The open rear of a welding robot's elbow housing needs a cover that keeps spatter and dust off a motor and its wires, to IP54, and comes off for service. From the forearm's axis, the housing's flat rear face is 108 mm wide and runs from 56 mm above to 77 mm below, with M4 threads at ±30 mm, 48 above, and ±41 mm, 58 below. The motor is 50 mm square, sits 41 mm below the axis and stands 23 mm out of the face, with wires that plug in on its top and turn above it; a steel deck passes 60 mm above the axis, and 500 covers are needed a year.

Hot spatter lands here, so I choose metal, and the domed shape with thick spots at its screws suits a sand casting in A356. Walls of about 4 mm are what it needs to fill, more than the light load asks.

The hood continues the housing's outline and closes in a rounded back, 48 mm deep. Inside, that leaves about 21 mm behind the motor, and about 65 mm above it for the wires to turn. Its top stays 4 mm under the deck.

Flanges would stand out beyond the housing. Instead, each screw sits in a niche sunk into the hood, with its head 12 mm from the joint and solid metal round it. The niches open to the rear, with draft, so a key reaches all four straight from behind. Beside the two lower niches, near their floors, the wall would thin to under 2 mm, where the metal round the screw meets the hood's bottom wall inside. That is too thin to fill surely, so a drafted web fills this crease and keeps the wall at 4 mm or more. The rim is milled flat to take a film of sealant.

CAD program (build123d, mm):

```python
"""Arm hood.

x runs across, y to the rear and z up, from the elbow's axis. The forearm's axis lies at z = 120, the housing's rear face at y = 66.
"""

import math
from bisect import bisect
from functools import cache
from itertools import accumulate
from types import SimpleNamespace as Sizes
from build123d import *

X, Y, Z, ZERO = Vector(1, 0, 0), Vector(0, 1, 0), Vector(0, 0, 1), Vector(0, 0, 0)
UP = (Align.CENTER, Align.CENTER, Align.MIN)
CLEAR = {3: 3.4, 4: 4.5, 5: 5.5, 6: 6.6, 8: 9, 10: 11, 12: 13.5, 16: 17.5}
ARM = Sizes(seam=-68, faced=110, rear=66, seat_x=-60, motor_x=22, plate_y=18, deck_z=180, socket_x=-58, socket_y=42, deck_screws=(28, -25, 5),
            lug_x=-73, gauge_x=-49.5, gauge_r=74, nose_y=-77)
HOOD_ROWS = [(63, 43, 176, -54, 54, 4.5), (85, 44, 174, -53, 53, 4.5), (100, 47, 169, -50, 50, 4.2), (110, 56, 158, -42, 42, 3.8), (114, 70, 144, -30, 30, 3.5)]
HOOD_ROOM = [(36, 49, 170, -48, 48, 4.5), (63, 47, 172, -50, 50, 4.5), (85, 48, 170, -49, 49, 4.5), (98, 51, 165, -46, 46, 4.2), (106, 58, 156, -40, 40, 3.8), (110, 71, 143, -29, 29, 3.5)]
HOOD_SCREWS, HOOD_SEAT = [(30, 168), (-30, 168), (41, 62), (-41, 62)], 78


def facing(at, way, across=None):
    """The plane at a point that looks along way."""
    way = Vector(way).normalized()
    across = Vector(across) if across is not None else Y if abs(way.X) > 0.9 else X
    return Plane(Vector(at), x_dir=across - way * across.dot(way), z_dir=way)


def aim(at, way, across=None):
    return Location(facing(at, way, across))


def rod(at, way, d, length, mode=Mode.ADD):
    with Locations(*[aim(p, way) for p in (at if isinstance(at, list) else [at])]):
        Cylinder(d / 2, length, align=UP, mode=mode)


def drill(at, way, d, depth):
    rod(at, way, d, depth, Mode.SUBTRACT)


def turn(profile, at=ZERO, way=Z, mode=Mode.ADD):
    """Revolves a profile of (radius, distance along way)."""
    plane = facing(at, way)
    with BuildSketch(Plane(plane.origin, x_dir=plane.x_dir, z_dir=-plane.y_dir)) as half:
        Polygon(*profile, align=None)
    revolve(half.sketch, Axis(plane.origin, plane.z_dir), mode=mode)


def block(x, y, z, mode=Mode.ADD):
    with Locations((sum(x) / 2, sum(y) / 2, sum(z) / 2)):
        Box(abs(x[1] - x[0]), abs(y[1] - y[0]), abs(z[1] - z[0]), mode=mode)


def pad(plane, w, h, r, length, draft=0, mode=Mode.ADD):
    """A round-cornered pad or pocket, drafted if it is cast."""
    with BuildSketch(plane) as outline:
        RectangleRounded(w, h, r)
    extrude(outline.sketch, amount=length, taper=draft, mode=mode)


def section(x, y0, y1, z0, z1, n, slope):
    """The outline across X at x, widest at z = 0. n: 2 an ellipse, 4 nearly square. Both halves lean in by slope."""
    y, half, edges = (y0 + y1) / 2, (y1 - y0) / 2, []
    for high in (z1, z0):
        lean = min(slope * abs(high), 0.6 * half)
        turns = [k * math.pi / 200 for k in range(201)]
        rise = [abs(math.sin(t)) ** (2 / n) if 0 < k < 200 else 0 for k, t in enumerate(turns)]
        fine = [(x, y + (half - lean * r) * math.copysign(abs(math.cos(t)) ** (2 / n), math.cos(t)), high * r) for t, r in zip(turns, rise)]
        run = [0, *accumulate(math.dist(a, b) for a, b in zip(fine, fine[1:]))]
        spots = [(bisect(run, s := run[-1] * k / 12) - 1, s) for k in range(1, 12)]
        between = [Vector(fine[i]) + (Vector(fine[i + 1]) - Vector(fine[i])) * ((s - run[i]) / (run[i + 1] - run[i])) for i, s in spots]
        ways = [Vector(0, -lean, way * high).normalized() * (run[-1] / 12) for way in (1, -1)]
        edges.append(Edge.make_spline([Vector(fine[0]), *between, Vector(fine[-1])], ways, parameters=list(range(13)), scale=False))
    return Wire(edges)


def barrel_end(row, way, radius, tip0, tip1, power):
    """Rows that close an end round a joint's axis, while the two sides draw in to tip0 and tip1."""
    x, y0, y1, z0, z1, n = row
    drawn = lambda f: 1 - (1 - math.sqrt(1 - f * f) ** power) ** (1 / power)
    heights = (0.12, 0.2, 0.3, 0.4, 0.5, 0.6, 0.7, 0.8, 0.87, 0.93, 0.97, 0.99, 1)
    return [(x + way * radius * (1 - math.sqrt(1 - f * f)), y0 + (tip0 - y0) * drawn(f) / drawn(heights[0]), y1 + (tip1 - y1) * drawn(f) / drawn(heights[0]), z0 * f, z1 * f, n) for f in heights]


def even(rows, step):
    """Rows at even steps, on curves that pass through the given ones and never overshoot them."""
    steps = [math.hypot(b[0] - a[0], max(abs(v - u) for u, v in zip(a[1:5], b[1:5]))) for a, b in zip(rows, rows[1:])]
    rates = [[(v - u) / h for u, v in zip(a, b)] for a, b, h in zip(rows, rows[1:], steps)]
    slopes = [rates[0], *([2 * p * q / (p + q) if p * q > 0 else 0 for p, q in zip(a, b)] for a, b in zip(rates, rates[1:])), rates[-1]]
    out, count = [], max(round(sum(steps) / step), 12)
    for i in range(count):
        s, k = i * sum(steps) / (count - 1), 0
        while k < len(steps) - 1 and s > steps[k]:
            s, k = s - steps[k], k + 1
        t, h = s / steps[k], steps[k]
        out.append([(1 + 2 * t) * (1 - t) ** 2 * a + t * (1 - t) ** 2 * h * p + t * t * (3 - 2 * t) * b + t * t * (t - 1) * h * q for a, b, p, q in zip(rows[k], rows[k + 1], slopes[k], slopes[k + 1])])
    return out


def sculpt(rows, at, start=None, end=None, step=20, draft=1.5):
    """A smooth solid along the plane's x through rows (x, y0, y1, z0, z1, n); it is widest on the plane."""
    if start:
        rows = barrel_end(rows[0], 1, *start) + rows[1:]
    if end:
        rows = rows[:-1] + barrel_end(rows[-1], -1, *end)[::-1]
    return Solid.make_loft([at * section(*row, math.tan(math.radians(draft))) for row in even(rows, step)])


ARM_PLANE = facing(ZERO, X, Y)


@cache
def hood_casting():
    with BuildPart() as casting:
        add(sculpt(HOOD_ROWS, ARM_PLANE, step=5))
        for x, z in HOOD_SCREWS:  # a niche for each screw
            out = Vector(x / 2, 0, z - 110).normalized()
            pad(facing(Vector(x, HOOD_SEAT + 40, z) + out * 5, -Y, out), 24, 14, 6.5, 39.5, draft=2.5, mode=Mode.SUBTRACT)
    return casting.part


@cache
def hood_core():
    with BuildPart() as core:
        add(sculpt(HOOD_ROOM, ARM_PLANE, step=5))
        for x, z in HOOD_SCREWS:
            turn([(0, 30), (10, 30), (9, HOOD_ROWS[0][0]), (11, 112), (0, 112)], (x, 0, z), Y, Mode.SUBTRACT)
        for x, z in HOOD_SCREWS[2:]:  # a web fills the crease between each lower screw's post and the bottom wall
            pad(facing((0.9 * x, 112, z - 8), -Y), 12, 18, 4, 52, draft=2.5, mode=Mode.SUBTRACT)
    return core.part


with BuildPart() as hood:
    add(hood_casting())
    add(hood_core(), mode=Mode.SUBTRACT)
    block((-70, 70), (50, ARM.rear), (30, 190), Mode.SUBTRACT)
    drill([Vector(x, ARM.rear, z) for x, z in HOOD_SCREWS], Y, CLEAR[4], 20)
    drill([Vector(x, HOOD_SEAT, z) for x, z in HOOD_SCREWS], Y, 8, 40)

result = hood.part
```
